The rear wall of an electrical cabinet has an opening 800 mm wide and 310 mm high, through which a heavy drive is fitted and later serviced. This part closes it. The cabinet stands in paint mist and is held 50 Pa above the air outside, so the joint must not leak. A foam strip 25 mm wide runs round the opening, flush with its edge. It is 3 mm thick, is to be squeezed to 2 mm, and then pushes back with about 50 kPa. The wall is thin sheet and will carry M4 nuts wherever this part wants its screws. One person must be able to lift it away. Sixty are made a year.

The air pressure is trivial, 50 Pa on 0.25 m² or about 12 N. The foam decides the design. Its 58,000 mm² push back with about 2.9 kN, so the plate must stay flat between screws.

A flat blank of 850 × 360 mm covers the full width of the strip. It has 14 holes along the strip's middle: six along each long side at 165 mm pitch, and one halfway up each short side. Each screw then carries about 200 N.

I use 2 mm DC01. Taking a 50 mm strip of it between screws, it bows by roughly 0.35 mm. In 1.5 mm sheet this would be 0.8 mm, most of the foam's 1 mm squeeze. The plate weighs under 5 kg.

Laser cutting makes outline and holes in one pass. The holes are 4.8 mm for M4, so 14 screws find their nuts, and the corners have an 8 mm radius.

The model, in build123d:

```python
"""Service hatch."""

from build123d import *

PAN_T = 2
HATCH = (800, 310)
HATCH_LAP = 25
X, Y, Z = Vector(1, 0, 0), Vector(0, 1, 0), Vector(0, 0, 1)
LOW = (Align.CENTER, Align.CENTER, Align.MIN)
CUT = Mode.SUBTRACT


def place(origin, z=Z, x=None):
    """A place whose own z and x point the given ways."""
    return Location(Plane(origin, x_dir=x or (Y if abs(Vector(z).X) > 0.9 else X), z_dir=z))


def row(count, pitch):
    return [(k - (count - 1) / 2) * pitch for k in range(count)]


def slab(w, h, r, z0, z1, at=(0, 0), mode=Mode.ADD):
    """A plate with round corners."""
    with BuildSketch(Plane.XY.offset(z0)) as outline:
        with Locations(at):
            RectangleRounded(w, h, r)
    extrude(outline.sketch, z1 - z0, mode=mode)


def rod(points, way, d, length, mode=Mode.ADD):
    with Locations(*[place(p, way) for p in points]):
        Cylinder(d / 2, length, align=LOW, mode=mode)


def drill(points, way, d, depth):
    rod(points, way, d, depth, CUT)


HATCH_PITCH = [side + HATCH_LAP for side in HATCH]
HATCH_SCREWS = [(x, y) for x in row(6, HATCH_PITCH[0] / 5) for y in row(2, HATCH_PITCH[1])] + [(x, 0) for x in row(2, HATCH_PITCH[0])]

with BuildPart() as hatch:
    slab(*[side + 2 * HATCH_LAP for side in HATCH], 8, 0, PAN_T)
    drill(HATCH_SCREWS, Z, 4.8, PAN_T)

result = hatch.part
```
